- First reduction in a blind drive, 30 to 1, with the next stage's pinion on the same axis.
- Runs on a hardened 3 mm pin at 250 rpm; 0.08 N m, double at a stall. It also holds the blind when the motor is off.
- z along the pin, from the end of a 6 mm boss round it; the floor beside the boss is at -1.6, the rear thrust face at 9.2.
- Brass worm: single start, right hand, lead 1.575, pitch diameter 6, 20°. Its axis crosses at z 1, 10.55 from the pin.
- Next gear: 40 teeth, module 0.6, shift -0.3, 16.8 from the pin, z 5.5 to 9. It turns 2.5 times slower.
- Room round the worm's level: radius 8.7.
- Greased for life, quiet, -20 to 55 °C.
- 100,000 a year at a low price.

Against a brass worm, acetal runs quietly and its contact beds in. It also lets wheel and pinion be one moulding, with no joint to slip.

The wheel has 30 teeth of module 0.5 and is 4 wide, centred on the worm's axis. Its teeth lean 4.8° to match the thread. They are hobbed on a plain moulded rim after the bore is reamed, so that they run true to it. The 16-tooth pinion is moulded to size, with a shift of +0.3 for stronger roots.

The rim reaches forward over the boss, and a recess 10.7 wide clears it. That keeps the wheel level with the worm while the bore stays 8.8 long. The bore is 3.1, which gives 0.1 of play on the pin.

The pinion is the weak point: 0.08 / 0.0048 = 17 N on 3.5 of width gives about 23 MPa at the root, and 45 MPa at a stall. Acetal takes that briefly, so stalls must be cut short.

CAD program (build123d, mm):

```python
"""Worm wheel. Z runs the same way as the brief's z, but the end of the pin's boss is at Z = 21."""

import functools
import math
from build123d import *

DRAFT = 0.6
LEAD_IN = 0.3  # chamfer at the mouth of a close fit
MODULE = 0.6
PINION_TEETH = 16
SHIFT = 0.3
WORM_MODULE = 0.5
WORM_TEETH = 30
WORM_HELIX = 4.8
PRESSURE_ANGLE = 20
ACETAL_BACKLASH = 0.08
WORM_BACKLASH = 0.05
MOTOR_DEPTH = 22
WORM_WHEEL_BORE = 3.1
GEAR_FRONT = 21.4
GEAR_BACK = 30
WORM_WHEEL_W = 4
END_PLAY = 0.2  # at each end of the wheel
PINION_FRONT = GEAR_FRONT - END_PLAY
CORED = 0.5


def slope(degrees):
    return math.tan(math.radians(degrees))


def polar(radius, angle):
    return radius * math.cos(angle), radius * math.sin(angle)


def tapered(sketch, start, end, draft):
    """A sketch extruded from one depth to another, narrowing on the way."""
    prism = extrude(sketch, abs(end - start), taper=draft, mode=Mode.PRIVATE)
    return Pos(Z=start) * (prism if end > start else prism.mirror(Plane.XY))


def peg(at, diameter, start, end, draft=0):
    """A round boss or core pin that narrows from its start."""
    with BuildSketch() as section:
        with Locations(at):
            Circle(diameter / 2)
    return tapered(section.sketch, start, end, draft)


def seat(at, diameter, mouth, end, stock=0, lead_in=LEAD_IN):
    """A close-fitting hole with a lead-in at its mouth."""
    lead = mouth + math.copysign(lead_in, end - mouth)
    return peg(at, diameter - stock, mouth, end) + peg(at, diameter + 2 * lead_in, mouth, lead, 45)


@functools.cache
def gear_outline(module, teeth, shift, backlash, helix=0):
    """Involute teeth with rounded roots; the first tooth points along X."""
    angle, lean = math.radians(PRESSURE_ANGLE), math.cos(math.radians(helix))
    pitch, across = module * teeth / 2 / lean, math.atan(math.tan(angle) / lean)
    base, tip, root = pitch * math.cos(across), pitch + module * (1 + shift), pitch - module * (1.25 - shift)
    start, step = max(base, root + 0.25 * module), 2 * math.pi / teeth

    def half(radius):
        roll = math.acos(base / radius)
        return (math.pi / 2 + 2 * shift * math.tan(angle)) / teeth - backlash / (2 * pitch) + math.tan(across) - across - math.tan(roll) + roll

    radii = [start + (tip - start) * (k / 4) ** 1.5 for k in range(5)]
    with BuildSketch() as outline:
        with BuildLine():
            for middle in (k * step for k in range(teeth)):
                Spline([polar(r, middle - half(r)) for r in radii])
                Line(polar(tip, middle - half(tip)), polar(tip, middle + half(tip)))
                Spline([polar(r, middle + half(r)) for r in reversed(radii)])
                ThreePointArc(polar(start, middle + half(start)), polar(root, middle + step / 2), polar(start, middle + step - half(start)))
        make_face()
    return outline.sketch


WORM_WHEEL_R = WORM_MODULE * WORM_TEETH / 2 / math.cos(math.radians(WORM_HELIX))


@functools.cache
def make_worm_wheel(machined=True):
    """Right-hand helical wheel in front, pinion behind"""
    front, back = MOTOR_DEPTH - WORM_WHEEL_W / 2, MOTOR_DEPTH + WORM_WHEEL_W / 2
    twist = math.degrees(WORM_WHEEL_W / 2 * slope(WORM_HELIX) / WORM_WHEEL_R)
    teeth = gear_outline(WORM_MODULE, WORM_TEETH, 0, WORM_BACKLASH, WORM_HELIX)
    with BuildPart() as wheel:
        if machined:
            loft([(Pos(Z=front) * Rot(Z=-twist) * teeth).face(), (Pos(Z=back) * Rot(Z=twist) * teeth).face()], ruled=True)
        else:
            add(peg((0, 0), 2 * (WORM_WHEEL_R + WORM_MODULE), back, front, DRAFT))
        add(tapered(gear_outline(MODULE, PINION_TEETH, SHIFT, ACETAL_BACKLASH), back, GEAR_BACK, 0))
        add(peg((0, 0), 2 * WORM_WHEEL_R - 4.4, front, PINION_FRONT, 10), mode=Mode.SUBTRACT)
        bore = seat((0, 0), WORM_WHEEL_BORE, PINION_FRONT, GEAR_BACK) if machined else peg((0, 0), WORM_WHEEL_BORE - CORED, PINION_FRONT, GEAR_BACK, DRAFT)
        add(bore, mode=Mode.SUBTRACT)
    return wheel.part


result = make_worm_wheel()
```
